Needed: a plate that lies inside a therapy glove, between its cloth and a felt pad, and spreads the pull of the hardware outside over the cloth. The wearer may have no feeling in the hand.

1. Two plastic studs, 2.2 mm thick and 7 mm apart, come through the cloth. Their 3.8 mm shoulders end on the plate's upper face.
2. The stud ends are melted into heads 4.8 mm across, with a 0.6 mm rim and a 0.5 mm dome. The rim must not stand out toward the skin.
3. The felt pad is 16 × 12 mm with 4 mm corners and must cover the plate on all sides. In one place two plates lie side by side, 12 mm between centres.
4. Each stud pulls with up to 14 N.
5. An operator must find both studs quickly by feel.
6. We use 420,000 a year.

At 420,000 a year this has to be the simplest moulding possible: ABS in an open-and-shut mould with no slides.

The plate is 14 × 9 × 1.8 mm, which leaves 1 mm of felt beyond each end and 1.5 mm beyond each side. Corners of 4 mm make the ends nearly round, and the edge toward the skin is rounded by 0.5 mm.

Each hole is 2.3 mm, giving the stud 0.1 mm of play. It widens by 0.4 mm on the cloth side to lead the stud in, and the 3.8 mm shoulder still bears around it. On the skin side a recess 0.6 mm deep takes the head's rim flush, so only the dome presses into the felt.

That leaves 1.2 mm of plate under the head. The head bears on 13.9 mm², so 14 N gives 1.0 MPa.

The model, in build123d:

```python
"""Backing plate."""

from build123d import *

DRAFT, ROOT_R = 1, 0.5  # draft in degrees; ROOT_R rounds the plate's outer edge toward the skin
STUD_D = 2.2
STUD_PITCH = 7
STUD_PLAY = 0.1
HEAD_D = 4.8
HEAD_SINK = 0.6
PLATE_L, PLATE_W, PLATE_T, PLATE_R = 14, 9, 1.8, 4


def studs(place):
    return [place * Pos(x, 0, 0) for x in (-STUD_PITCH / 2, STUD_PITCH / 2)]


def plate_holes():
    """A lead-in on the cloth's side, and a recess for the staked head on the other."""
    hole = STUD_D + STUD_PLAY
    with BuildPart() as holes:
        with Locations(*[place * Rot(0, -90, 0) for place in studs(Location())]):
            add(turned([(0, HEAD_D + 0.1), (HEAD_SINK, HEAD_D), (HEAD_SINK, hole), (PLATE_T - 0.2, hole), (PLATE_T, hole + 0.4)]))
    return holes.part


def turned(profile, root=0):
    """A solid about X from its (x, diameter) corners; the square inside ones are rounded by root, or as far as their step allows."""
    corners = [Vector(x, d / 2) for x, d in profile]
    with BuildPart() as part:
        with BuildSketch() as half:
            Polygon((profile[0][0], 0), *corners, (profile[-1][0], 0), align=None)
            for before, corner, after in zip(corners, corners[1:], corners[2:]):
                if root and (corner - before).normalized().cross((after - corner).normalized()).Z > 0.9:
                    step = min((corner - before).length, (after - corner).length)
                    fillet(half.vertices().sort_by_distance(corner)[0], min(root, 0.8 * step))
        revolve(axis=Axis.X)
    return part.part


with BuildPart() as plate:
    with BuildSketch(Plane.XY.offset(PLATE_T)):
        RectangleRounded(PLATE_L, PLATE_W, PLATE_R)
    extrude(amount=-PLATE_T, taper=3 * DRAFT)
    fillet(plate.edges().group_by(Axis.Z)[0], ROOT_R)
    add(plate_holes(), mode=Mode.SUBTRACT)

result = plate.part
```
